Close the left side of a 1/14 mining shovel's engine house and make it read as a row of vented service doors. Here x runs aft from the slewing axis, and heights are from the ground.

- Deck edge: 152 mm from the centreline, M2 threads at x 20, 90, 170 and 260, height 154.5. The same four screws hold the lower catwalk, whose flange lies on the panel up to height 164.2.
- Bulkheads at x 50 to 54 and 268 to 272. Their edge is upright, 152 mm out, to height 247, then slopes in to 131 mm at 279.8.
- The roof lies on top, with M2 screws at x 52 and 270, 120 mm from the centreline.
- Ahead of x 50 only the strip from x 10, up to height 178, is to be closed; the gap above it stays open.
- A 6 mm wide ladder link works through the side at x 135.5, between heights 168 and 184, and is pinned to the ladder outside.
- Dummy latches with 5 mm studs at x/height 147/232, 225/226 and 208/184.

It is painted, lives outdoors and must come off for service. 60 a year.

A single folded sheet can follow the bulkheads from deck to roof, so there is no joint at the shoulder to line up. I use 1.2 mm stainless 304, laser-cut flat and then folded along the shoulder and again at the top. The last fold leaves a 17 mm flange for the roof to lie on. A low tongue runs forward from x 50 to close the strip there.

The doors are only drawn. Slits 1 mm wide mark their edges, and each upright slit is broken by a 3 mm bridge so that the panel stays stiff. Rows of 2 mm louvres on the shoulder are cut right through and let warm air out. Rain can get in by them and by the slits, so the panel does not keep the house dry. All this comes from the same laser run.

The ladder link gets a slot 8.4 mm wide, 1.2 mm clear on each side, from height 166.8 to 185.8; a small rounded window joins it at the top. Holes of 5.4 mm take the latches, 0.2 mm clear all round their studs. In holes of 5.1 mm, 0.05 mm of paint on the walls would use up all the play; here it leaves 0.15 mm, so nothing has to be drilled out after painting. The latches' 9 mm plates cover the holes. Six screw holes of 2.4 mm give the M2 screws some play, so the panel goes back on easily. Before it comes off, the ladder's pin must be out, and the lower catwalk comes away with the four lower screws.

The model, in CadQuery:

```python
"""Left panel."""

from math import atan2, cos, pi, radians, sin, tan
import cadquery as cq

CLEAR = {1.6: 1.8, 2: 2.4, 2.5: 2.9, 3: 3.4, 4: 4.5, 5: 5.5}
DECK_Z = 152
DECK_TOP = 157
DECK_HALF = 152
DECK_REAR = 272
SHEET = 1.2
EDGE_Z, SKIRT_TOP = (DECK_Z + DECK_TOP) / 2, 178
HOUSE_FRONT, BULKHEAD, SHOULDER_Z, ROOF_Z, ROOF_HALF, FLANGE_Y = 50, 4, 247, 281, 131, 114
ROOF_SCREWS = [(x, 120) for x in (HOUSE_FRONT + BULKHEAD / 2, DECK_REAR - BULKHEAD / 2)]
LEFT_SCREWS = (20, 90, 170, 260)
LATCHES = [(147, 232), (225, 226), (208, 184)]
LUG = 5
EYE_WIDTH = 6
LADDER_STROKE = 38
RISER_REAR = 8
LADDER_X = 125
LADDER_HALF = 20.7
PLATE = 2
LADDER_PIVOT = (-200, 160)
LADDER_SWING = 112
# the cylinder's ends stop it, up and down
LADDER_ANCHOR_Z = LADDER_PIVOT[1] + LADDER_STROKE / 2 / sin(radians(LADDER_SWING / 2)) * cos(radians(LADDER_SWING / 2))
LEVER_X = LADDER_X + LADDER_HALF - PLATE - LUG / 2
LADDER_RAM_X = LEVER_X - LUG / 2 - 0.2 - EYE_WIDTH / 2


def side():
    """The inside of the right side panel: sketches are (x, z), and extrude(-SHEET) goes outward."""
    return cq.Workplane("XZ", origin=(0, DECK_HALF, 0))


def window(x0, x1, z0, z1):
    """A block through the side panel, with its corners rounded by 1."""
    return side().center((x0 + x1) / 2, (z0 + z1) / 2).rect(x1 - x0, z1 - z0).extrude(-SHEET).edges("|Y").fillet(1)


def side_panel():
    """Folded from the deck's edge over the shoulder; as it stands on the right."""
    roof = ROOF_Z - SHEET
    slope = atan2(roof - SHOULDER_Z, DECK_HALF - ROOF_HALF)
    inside = [(ROOF_HALF, roof), (DECK_HALF, SHOULDER_Z)]
    outside = [
        (DECK_HALF + SHEET, SHOULDER_Z + SHEET * tan((pi / 2 - slope) / 2)),
        (ROOF_HALF + SHEET * tan(slope / 2), ROOF_Z),
    ]
    panel = (
        cq.Workplane("YZ", origin=(HOUSE_FRONT, 0, 0))
        .polyline([
            (FLANGE_Y, roof), *inside, (DECK_HALF, DECK_Z),
            (DECK_HALF + SHEET, DECK_Z), *outside, (FLANGE_Y, ROOF_Z),
        ])
        .close()
        .extrude(DECK_REAR - HOUSE_FRONT)
    )
    middle = (HOUSE_FRONT + DECK_REAR) / 2
    for corners, radius in ((inside, 2), (outside, 2 + SHEET)):
        for y, z in corners:
            panel = panel.edges("|X").edges(cq.selectors.NearestToPointSelector((middle, y, z))).fillet(radius)
    screws = cq.Workplane("XY", origin=(0, 0, ROOF_Z)).pushPoints(ROOF_SCREWS).circle(CLEAR[2] / 2).extrude(-SHEET)
    return panel.cut(screws)


# On the right shoulder's outside: x runs aft, y down the slope from its lower edge.
shoulder_plane = cq.Plane(
    origin=(0, DECK_HALF, SHOULDER_Z),
    xDir=(1, 0, 0),
    normal=(0, ROOF_Z - SHEET - SHOULDER_Z, DECK_HALF - ROOF_HALF),
)

seam, top = 1, -31
seam_xs = (124, 167, 180, 217.5, 250)

skirt = cq.Workplane("XY").box(
    HOUSE_FRONT - RISER_REAR - 2, SHEET, SKIRT_TOP - DECK_Z, centered=False
).translate((RISER_REAR + 2, DECK_HALF, DECK_Z))
right = side_panel().union(skirt)

# louvres, door tops and seams in the shoulder
shoulder_cuts = cq.Workplane(shoulder_plane).workplane(offset=SHEET)
for x, length in ((186, 26), (222, 24), (256, 10)):
    shoulder_cuts = shoulder_cuts.pushPoints([(x + length / 2, v) for v in range(top + 5, -6, 5)]).slot2D(length + 2, 2)
for x0, x1 in ((183, 215), (221, 248)):
    shoulder_cuts = shoulder_cuts.pushPoints([((x0 + x1) / 2, top + seam / 2)]).rect(x1 - x0, seam)
shoulder_cuts = (
    shoulder_cuts.pushPoints([(x + seam / 2, (top + 2 - 5) / 2) for x in seam_xs])
    .rect(seam, -5 - (top + 2))
    .extrude(-SHEET)
)
right = right.cut(shoulder_cuts)

# seams and holes in the side
side_cuts = side()
for z0, z1 in ((168, 203), (206, SHOULDER_Z - 5)):
    side_cuts = side_cuts.pushPoints([(x + seam / 2, (z0 + z1) / 2) for x in seam_xs]).rect(seam, z1 - z0)
side_cuts = (
    side_cuts.pushPoints(LATCHES)
    .circle(5.4 / 2)  # the latches' holes leave room for paint round the studs of 5
    .pushPoints([(x, EDGE_Z) for x in LEFT_SCREWS])
    .circle(CLEAR[2] / 2)
    .extrude(-SHEET)
)
ladder_link_slot = window(LADDER_RAM_X - 4.2, LADDER_RAM_X + 4.2, LADDER_ANCHOR_Z - 6, LADDER_ANCHOR_Z + 13)
right = right.cut(side_cuts).cut(window(133, 161, 180, 194).union(ladder_link_slot))

result = right.mirror("XZ")
```
